A dosing pump's glass cylinder stands on this seat, through which a 12 mm push rod slides up from the drive; 300 are needed a year. Measured up from the frame plate (z = 0), which has an 18 mm H7 hole on the axis and clearance for M3 screws at 15 mm radius to the left, right and front, a cover with a 42.5 mm hole lies from z = 2.5 to 8.5, and a plastic ring, 28 mm across and 4 mm high, must be held with its top at z = 19 to centre the glass. A hand-turned nut with an M42 × 1.5 thread pulls the cylinder down from above, against up to 350 N of liquid pressure; titrant that leaks past the piston must neither reach the drive below nor stay unseen.

Leaks decide the inside. A 12 × 18 × 3.5 mm wiper sits in an 18 mm bore from z = 6.5 and closes the gap round the rod. A 2 mm drain leads out at the back, with its sill at z = 8.7, just under the wiper's 9.0 mm shoulder and just above the cover. Liquid therefore runs out on top of the cover, where the user sees it. An O-ring in a groove at z = 5.5 seals the seat in the cover's hole.

I turn it from 6061, since the thread must outlast many cylinder changes, and anodise it. The 42 mm body passes the cover with 0.25 mm all round. The thread runs from z = 11 to the top, above a neck that keeps the drain's mouth clear of it. Thread, wiper seat, ring seat and the spigot that centres the seat in the frame's 18 mm hole are cut in one chucking, so rod and glass share an axis. The 350 N pulls in line with the two side screws, so each of them holds 175 N.

The part in FreeCAD (millimetres):

```python
"""Burette seat."""

import math
import FreeCAD as App
import Part
from FreeCAD import Vector

PITCH = {2: 0.4, 3: 0.5, 4: 0.7, 5: 0.8, 6: 1, 8: 1.25, 12: 1.75}  # ISO metric coarse
LEAD_IN = 0.4
foot_h = 7
plinth_top = 141.5
cover_t = 6
cover_top = plinth_top + cover_t
chassis_t = 2
leg_h = 20
dosing_base_t = 8
dosing_top_t = 10
dosing_pillar_len = 92
dosing_base_z = foot_h + chassis_t + leg_h
dosing_top_z = dosing_base_z + dosing_base_t + dosing_pillar_len
push_rod_d = 12
seat_d, seat_pitch, seat_top, seat_pilot, seat_screw_r, centring_d, centring_h = 42, 1.5, 158, 18, 15, 28, 4
wiper_d = 18
wiper_z = 145.5
seat_seal_z = 144.5
seat_drain_z = 148.7
weep_d = 2
ring_z = 149


def hole_section(m, depth):
    """Half the section of one hole, as (radius, depth)."""
    r, point = m / 2, math.tan(math.radians(31))
    core, deep = r - PITCH[m] / 2, depth + 3 * PITCH[m]
    return [(0, 0), (r, 0), (r, depth), (core, depth), (core, deep), (0, deep + core * point)]


def turned(points):
    """A solid of revolution about Z from its half section (r, z)."""
    corners = [Vector(r, 0, z) for r, z in points]
    face = Part.Face(Part.makePolygon(corners + corners[:1]))
    return face.revolve(Vector(0, 0, 0), Vector(0, 0, 1), 360)


seat_screw_xy = [(-seat_screw_r, 0), (0, -seat_screw_r), (seat_screw_r, 0)]
seat_z = dosing_top_z + dosing_top_t
seat_h = seat_top - seat_z
seat_bottom = -4

pilot_r = (seat_pilot - 0.03) / 2
seat_r = seat_d / 2
groove_r = seat_r - 1
thread_chamfer = round(0.65 * seat_pitch, 1)
outside = [
    (pilot_r - LEAD_IN, seat_bottom),
    (pilot_r, seat_bottom + LEAD_IN),
    (pilot_r, 0),
    (seat_r - LEAD_IN, 0),
    (seat_r, LEAD_IN),
    (seat_r, seat_seal_z - seat_z - 1),
    (groove_r, seat_seal_z - seat_z - 1),
    (groove_r, seat_seal_z - seat_z + 1),
    (seat_r, seat_seal_z - seat_z + 1),
    (seat_r, cover_top - seat_z),
    (groove_r, cover_top - seat_z),
    (groove_r, ring_z - seat_z + 1),
    (seat_r, ring_z - seat_z + 1),
    (seat_r, seat_h - thread_chamfer),
    (seat_r - thread_chamfer, seat_h),
]

rod_r = (push_rod_d + 1) / 2
inside = [
    (rod_r + LEAD_IN, seat_bottom),
    (rod_r, seat_bottom + LEAD_IN),
    (rod_r, wiper_z - seat_z),
    (wiper_d / 2, wiper_z - seat_z),
    (wiper_d / 2, seat_h - centring_h),
    (centring_d / 2, seat_h - centring_h),
    (centring_d / 2, seat_h - LEAD_IN),
    (centring_d / 2 + LEAD_IN, seat_h),
]

burette_seat = turned(outside + inside[::-1])

frame_hole = turned(hole_section(3, 7.5))
frame = [frame_hole.translated(Vector(x, y, 0)) for x, y in seat_screw_xy]
drain = Part.makeCylinder(
    weep_d / 2,
    (seat_d - wiper_d) / 2 + 1,
    Vector(0, seat_r, seat_drain_z - seat_z),
    Vector(0, -1, 0),
)
burette_seat = burette_seat.cut(frame + [drain])

result = burette_seat
Part.show(result)
```
